- Carries the moving end of a cable chain on a gantry carriage, out over the beam.
- Datums: the rear face of an upright carriage plate, and the level of the chain bracket's sole.
- Plate: four M6 threads, 44 mm apart sideways, 28 and 50 mm below the sole. A cable opening starts 62 mm below it.
- Chain bracket: stands on top, with four 5.5 mm holes, 129.5 and 210.5 mm from the plate. Sideways they are 4 mm left and 16 mm right of the M6 threads' middle, and its feet span 44 mm.
- Load: up to 40 N of chain and cables, at 2 m/s and 2 m/s².
- 100 a year; indoor, oil mist.

A single folded angle does this: a 60 mm leg down the plate and an arm 225 mm out under the chain. The leg ends 2 mm above the cable opening. Width is 70 mm, enough for the bracket's feet and for M6 holes 44 mm apart.

Thickness is set by sag and thread. With 40 N about 170 mm out, a 6 mm arm bends 0.25 mm at 16 MPa, and the leg, which is free above its upper screws, tilts it down by another 0.1 mm. In 3 mm sheet this sag of 0.35 mm would be eight times as much, nearly 3 mm, and an M5 screw would find under four turns. At 6 mm the M5 holes are simply tapped, so the chain bracket goes on from above without nuts.

The free corners are rounded to 4 mm, since cables pass close by.

S235, laser cut, folded once, tapped and painted; none of that needs a tool of its own.

The part in build123d (millimetres):

```python
"""Chain arm."""

from build123d import *

CLEAR = {4: 4.5, 5: 5.5, 6: 6.6, 8: 9, 10: 11}
CORNER_R = 4


def grid(dx, dy, x=0, y=0):
    return [(x + i * dx / 2, y + j * dy / 2) for i in (-1, 1) for j in (-1, 1)]


def row(middle, pitch, count):
    return [middle + (k - (count - 1) / 2) * pitch for k in range(count)]


X_GUIDE = dict(w=23, h=22, pitch=60, block_w=48, block_h=40, steel=58, square=35, thread=6, deep=8, gap=5.5)
BEAM = 200
BEAM_Z = 851
BEAM_TOP = BEAM_Z + BEAM / 2
RAIL_PAD_T = 10
TRAY_T = 2
PLATE_T = 20
SLIDE_Y = -RAIL_PAD_T - X_GUIDE["block_h"]  # rear faces of slide plate and, below, of the back plate, which carries the arm
BACK_Y = SLIDE_Y - PLATE_T
X_CHAIN = dict(pitch=80, h=64, w=100, r=100, bar=34, links=16, bend=50, stand=0.4, comb=(2, 6))
CHAIN_FOOT_HOLES = (48, 68)
CHAIN_FOOT_IN = 9.5
X_CHAIN_FIXED = (750, BEAM / 2, BEAM_TOP + TRAY_T + X_CHAIN["stand"] + X_CHAIN["h"] / 2)
X_CHAIN_END = 313
ARM_SCREWS = [(X_CHAIN_END + a, y) for a in CHAIN_FOOT_HOLES for y in row(BEAM / 2, X_CHAIN["w"] - 2 * CHAIN_FOOT_IN, 2)]
ARM_X, ARM_W, ARM_T, ARM_LEG, ARM_REACH = 365, 70, 6, 60, 225
ARM_TOP = X_CHAIN_FIXED[2] + 2 * X_CHAIN["r"] - X_CHAIN["h"] / 2 - X_CHAIN["stand"]
ARM_FIXINGS = grid(44, 22, ARM_X, ARM_TOP - 39)
RIGHT = (1, 0, 0)
REAR = (0, 1, 0)
FRONT = (0, -1, 0)
UP = (0, 0, 1)


def facing(at, way, x=None):
    """A place whose z points that way."""
    return Location(Plane(at, x_dir=x or (RIGHT if way[0] == 0 else REAR), z_dir=way))


def on_face(points, z, way=UP):
    return Locations(*[facing((x, y, z), way) for x, y in points])


def bent_angle(t, width, leg, reach):
    """Its leg's back lies at y = 0, its top at z = 0."""
    with BuildPart() as angle:
        with BuildSketch(Plane.YZ) as section:
            Polygon((0, 0), (0, -leg), (t, -leg), (t, -t), (reach, -t), (reach, 0), align=None)
            fillet(section.vertices().sort_by_distance((0, 0))[0], 2 * t)
            fillet(section.vertices().sort_by_distance((t, -t))[0], t)
        extrude(amount=width / 2, both=True)
        fillet(angle.edges().filter_by(Axis.Z).group_by(Axis.Y)[-1] + angle.edges().filter_by(Axis.Y).group_by(Axis.Z)[0], CORNER_R)
    return angle.part


with BuildPart() as arm:
    add(bent_angle(ARM_T, ARM_W, ARM_LEG, ARM_REACH))
    with on_face([(x - ARM_X, y - BACK_Y) for x, y in ARM_SCREWS], 0):
        Hole(5 / 2, ARM_T)
    with Locations(*[facing((x - ARM_X, 0, z - ARM_TOP), FRONT) for x, z in ARM_FIXINGS]):
        Hole(CLEAR[6] / 2, ARM_T)

result = arm.part
```
